Boots, rubble and paint must stay out from under a robot's deck, and this part closes one long side. From the middle of that side and the floor, the deck's edge is 930 mm long, lies between 235 and 247 mm up, and has M6 threads at 125 and 375 mm to either side, 241 mm up; at one end a 20 mm square upright bar offers two more, at 455 mm, 70 and 115 mm up. A laser scanner hangs at that end with its axis 445 mm from the middle and 20 mm inside the deck's edge, looks out level at 175 mm, and may miss only a strip narrower than a leg along the side, while the deck's ear above it begins 403 mm from the middle. The scanner's body, 80 mm square from 190 to 235 mm up, stands out 20 mm past the deck's edge; its round head below, 72 mm across at most, reaches down to 155 mm. Keep 40 mm off the floor; the yearly need is 120.

The skirt takes knocks and must let a scanner see out. I use 4 mm S235, laser-cut flat and powder-coated, 930 mm long and from 45 to 249 mm above the floor, so that it hides the deck's edge.

A slit from 150 to 190 mm up frees the beam. It runs 260 mm from the scanner's axis and out through the end. With the skirt's outside 24 mm from that axis, the line of sight at the far end lies 24 / 260 x 910 = 84 mm out. The missed strip is thus 60 mm wide at most, less than a leg.

The slit leaves a tongue 280 mm long below it. Two screws into the upright bar hold its free end. Above the slit, the plate stops at 401 mm, 2 mm short of the deck's ear and 4 mm short of the scanner's body. The slit's inner corners have 10 mm radii. All six holes are 6.6 mm for M6.

The model, in CadQuery:

```python
"""Side skirt, laid flat: x runs along the side from its middle, y up from the floor, and z outward from the deck's edge."""

import cadquery as cq

DECK_FRONT, DECK_REAR, DECK_UNDER, DECK_T = -190, 740, 235, 12
DECK_TOP = DECK_UNDER + DECK_T
GROUND_GAP = 45
SKIRT_T = 4
SIDE_SKIRT_PITCH = 250
SCANNER_INSET = 20
SCANNER_EAR = 42
SLIT_L, SLIT_Z = 260, (150, 190)  # length from the scanner's axis, heights from the floor
SKIRT_CORNER = 20
CORNER_SCREW_Z = (70, 115)
DECK_MID = (DECK_FRONT + DECK_REAR) / 2
CLEARANCE = {3: 3.4, 4: 4.5, 5: 5.5, 6: 6.6, 8: 9, 10: 11, 12: 13.5}

SIDE_SKIRT_SPOTS = [(k - 1.5) * SIDE_SKIRT_PITCH for k in range(4)]

end, top, (sill, head) = DECK_REAR - DECK_MID, DECK_TOP + 2, SLIT_Z
slit, notch = end - SCANNER_INSET - SLIT_L, end - SCANNER_INSET - SCANNER_EAR - 2
edge = [(-end, GROUND_GAP), (end, GROUND_GAP), (end, sill), (slit, sill), (slit, head), (notch, head), (notch, top), (-end, top)]
screws = [*((x, DECK_UNDER + DECK_T / 2) for x in SIDE_SKIRT_SPOTS), *((end - SKIRT_CORNER / 2, z) for z in CORNER_SCREW_Z)]

result = (
    cq.Workplane("XY")
    .polyline(edge)
    .close()
    .extrude(SKIRT_T)
    .edges("|Z")
    .filter(lambda e: abs(e.Center().x) > slit + 1)
    .fillet(3)
    .edges("|Z")
    .filter(lambda e: abs(e.Center().x - slit) < 1)
    .fillet(10)
    .faces(">Z")
    .workplane(origin=(0, 0, 0))
    .pushPoints(screws)
    .hole(CLEARANCE[6])
)
```
